In a cable length counter, a measuring wheel turns above a metal shelf and its encoder hangs in a box below. Water lying on the shelf must not follow the shaft down.

- Datum: the shelf's top. The shelf is 4 mm thick aluminium with a reamed 12 mm hole.
- A 6 mm shaft passes through the hole, turns, and moves up to 1 mm sideways either way. It must never touch.
- The wheel has a hanging skirt, 15.5 mm bore, whose lower edge is 3 mm above the datum. Inside the skirt the wheel's underside is 9.5 mm above. Both move with the shaft.
- Moving parts begin 1.7 mm under the shelf.
- No load beyond handling. Rain, drips from the cable, hosing.
- One per counter, 1,200 a year.

A raised collar round the shaft, standing up inside the skirt, makes water climb before it can fall through. I end it 7.5 mm above the shelf. It overlaps the skirt by 4.5 mm and stays 2 mm below the wheel.

The two diameters come from the sideways movement. A 9 mm bore leaves 1.5 mm round the shaft, and 0.5 mm at full swing. A 12 mm outside leaves 1.75 mm to the skirt, and 0.75 mm at full swing. The wall between them is 1.5 mm.

Below, an 11.95 mm spigot fills the hole and ends flush with the shelf's underside, clear of what moves there. A 15 mm flange, 1 mm thick, sets the height and gives sealant a face to lie under. It stays 2 mm below the skirt. The piece is turned from 6061 bar, which matches the aluminium shelf, so the wet joint doesn't corrode as a couple.

The model, in build123d:

```python
"""Shelf upstand. The shelf's top, the datum, is at z = -12; z = 0 is the middle of the wheel's rim, and +z is up."""

from math import acos, sin, sqrt, tan
from build123d import *

GUIDE_FLAT = 12
UPSTAND_D, UPSTAND_BORE, UPSTAND_TOP, UPSTAND_FLANGE = 12, 9, -4.5, (15, 1)  # its flange is bedded in sealant
BRACKET_T = 4
SHELF_TOP, SHELF_UNDER = -GUIDE_FLAT, -GUIDE_FLAT - BRACKET_T
UPSTAND = [(UPSTAND_BORE / 2, SHELF_UNDER), (UPSTAND_D / 2 - 0.025, SHELF_UNDER, -0.4), (UPSTAND_D / 2 - 0.025, SHELF_TOP), (UPSTAND_FLANGE[0] / 2, SHELF_TOP),
           (UPSTAND_FLANGE[0] / 2, SHELF_TOP + UPSTAND_FLANGE[1]), (UPSTAND_D / 2, SHELF_TOP + UPSTAND_FLANGE[1]), (UPSTAND_D / 2, UPSTAND_TOP), (UPSTAND_BORE / 2, UPSTAND_TOP)]


def outline(points):
    """A face from corners (x, y); a third number rounds the corner, or chamfers it if negative; a bare number is an arc's radius."""
    spots = [p for p in points if isinstance(p, tuple)]
    arcs = {sum(isinstance(q, tuple) for q in points[:k]) - 1: p for k, p in enumerate(points) if not isinstance(p, tuple)}
    ends = []
    for before, here, after in zip(spots[-1:] + spots[:-1], spots, spots[1:] + spots[:1]):
        p, size = Vector(here[:2]), here[2] if len(here) > 2 else 0
        a, b = (Vector(before[:2]) - p).normalized(), (Vector(after[:2]) - p).normalized()
        half = acos(max(-1, min(1, a.dot(b)))) / 2
        back = size / tan(half) if size > 0 else -size
        ends.append((p + a * back, p + (a + b).normalized() * (size / sin(half) - size) if size > 0 else None, p + b * back))
    edges = []
    for k, (start, middle, end) in enumerate(ends):
        if (end - start).length > 1e-6:
            edges.append(Edge.make_line(start, end) if middle is None else Edge.make_three_point_arc(start, middle, end))
        to = ends[(k + 1) % len(ends)][0]
        if k in arcs:
            chord = to - end
            rise = abs(arcs[k]) - sqrt(arcs[k] ** 2 - chord.length ** 2 / 4)
            edges.append(Edge.make_three_point_arc(end, (end + to) / 2 + Vector(-chord.Y, chord.X).normalized() * rise * (1 if arcs[k] > 0 else -1), to))
        elif (to - end).length > 1e-6:
            edges.append(Edge.make_line(end, to))
    face = Face(Wire(edges))
    return face if face.normal_at().Z > 0 else -face


def half(profile):
    """The half section of a round piece, from (radius, z)."""
    return Plane.XZ * outline(profile)


def place(at, z, x=None):
    return Location(Plane(origin=at, x_dir=x, z_dir=z))


def drill(*sets):
    for h in sets:
        wall = [(h.sink / 2, 0), (h.d / 2, (h.sink - h.d) / 2)] if h.sink else [(h.d / 2, 0)]
        core = (h.d - h.pitch) / 2
        wall += [(h.d / 2, h.thread), (core, h.thread), (core, h.depth)] if h.thread else [(h.d / 2, h.depth)]
        tool = Solid.revolve(half([(0, 0), *wall, (0, h.depth)]), 360, Axis.Z)
        add([place(at, h.along) * tool for at in h.at], mode=Mode.SUBTRACT)


profile = UPSTAND
holes = ()

with BuildPart() as piece:
    revolve(half(profile), Axis.Z)
    drill(*holes)

result = piece.part
```
